- Side member of the small frame that carries a router's depth slide. It stands out from a nearly upright base, so the router's weight bends it sideways.
- Datum: the top face of a 20 x 20 mm slotted rail, on which its end stands.
- Two crosspieces butt against its inner face. Each is 20 mm high and 40 mm deep, centred 10 and 200 mm above the rail, with M5 threads in its end, 10 mm to either side of its middle.
- Corner brackets, 20 mm wide, join it to the rail at front and back. Each has one M5 fixing, 18 mm above the rail, made for 6 mm slots.
- Load: 33 N along the 40 mm depth, at up to 210 mm: 7 N m.
- Per year: 2,000, left and right alike.

A 20 x 40 mm slotted profile suits both joints. Its 6 mm slots take the corner brackets' nuts anywhere along its length, and its 40 mm depth lies in the direction of the load, where the profile is stiffest. I saw it to 210 mm, so both crosspieces end flush with it.

The crosspieces need screws straight through the column, and their heads would land on the outer face's slots. The slot's lips are only 1.8 mm thick. So each of the four 5.5 mm holes gets a 9 mm counterbore, 6.1 mm deep, to the slot's floor. An M5 cap head of 8.5 mm then bears on solid metal and lies below the face.

Holes and counterbores are milled from one side. Their pattern is symmetrical, so one piece serves left and right. It is deburred and anodised.

The part in CadQuery (millimetres):

```python
"""Column. The heads of the crosspieces' screws sink into the slots of its +x face."""

import cadquery as cq

SIDES = (-1, 1)
CLEAR = {3: 3.4, 4: 4.5, 5: 5.5, 6: 6.6}
DISC_T = 16
CELL, CORE_D, PROFILE_R = 20, 4.2, 1.5
SLOT_LIP, SLOT_DEPTH = 1.8, 6.1
SLOT_SIDE = [(0, 3.1), (SLOT_LIP, 3.1), (SLOT_LIP, 5.5), (3.44, 5.5), (SLOT_DEPTH, 2.84)]  # depth, half width
VOID_SIDE = [(2.84, 6.1), (6.24, 2.7), (8.2, 2.7)]
RAIL_TOP = DISC_T + CELL
COLUMN_H = 210
TOWER_TOP = RAIL_TOP + COLUMN_H
CROSS_Z = (RAIL_TOP + CELL / 2, TOWER_TOP - CELL / 2)


def t_slot_profile(cells):
    """20 x 20 or 20 x 40, long side along y."""
    slot = [(-d, b) for d, b in SLOT_SIDE] + [(-d, -b) for d, b in SLOT_SIDE[::-1]]
    cores = [CELL * (k - (cells - 1) / 2) for k in range(cells)]
    mouths = [cq.Location((s * CELL / 2, y, 0), (0, 0, 1), 90 - 90 * s) for s in SIDES for y in cores]
    mouths += [cq.Location((0, s * cells * CELL / 2, 0), (0, 0, 1), 90 * s) for s in SIDES]
    section = (
        cq.Sketch()
        .rect(CELL, cells * CELL)
        .vertices()
        .fillet(PROFILE_R)
        .reset()
        .push(mouths)
        .polygon(slot + slot[:1], mode="s")
        .reset()
        .push([(0, y) for y in cores])
        .circle(CORE_D / 2, mode="s")
        .reset()
    )
    if cells == 2:
        half = [(x, -y) for x, y in VOID_SIDE] + VOID_SIDE[::-1]
        void = half + [(-x, -y) for x, y in half]
        section = section.polygon(void + void[:1], mode="s")
    return section


CORES = (-CELL / 2, CELL / 2)
COLUMN_BOLTS = [(y, z - RAIL_TOP) for y in CORES for z in CROSS_Z]
COLUMN_SINK_D = 9

column = cq.Workplane("XY").placeSketch(t_slot_profile(2)).extrude(COLUMN_H)
column = (
    column.copyWorkplane(cq.Workplane("YZ", origin=(CELL / 2, 0, 0)))
    .pushPoints(COLUMN_BOLTS)
    .cboreHole(CLEAR[5], COLUMN_SINK_D, SLOT_DEPTH, CELL)
)

result = column
```
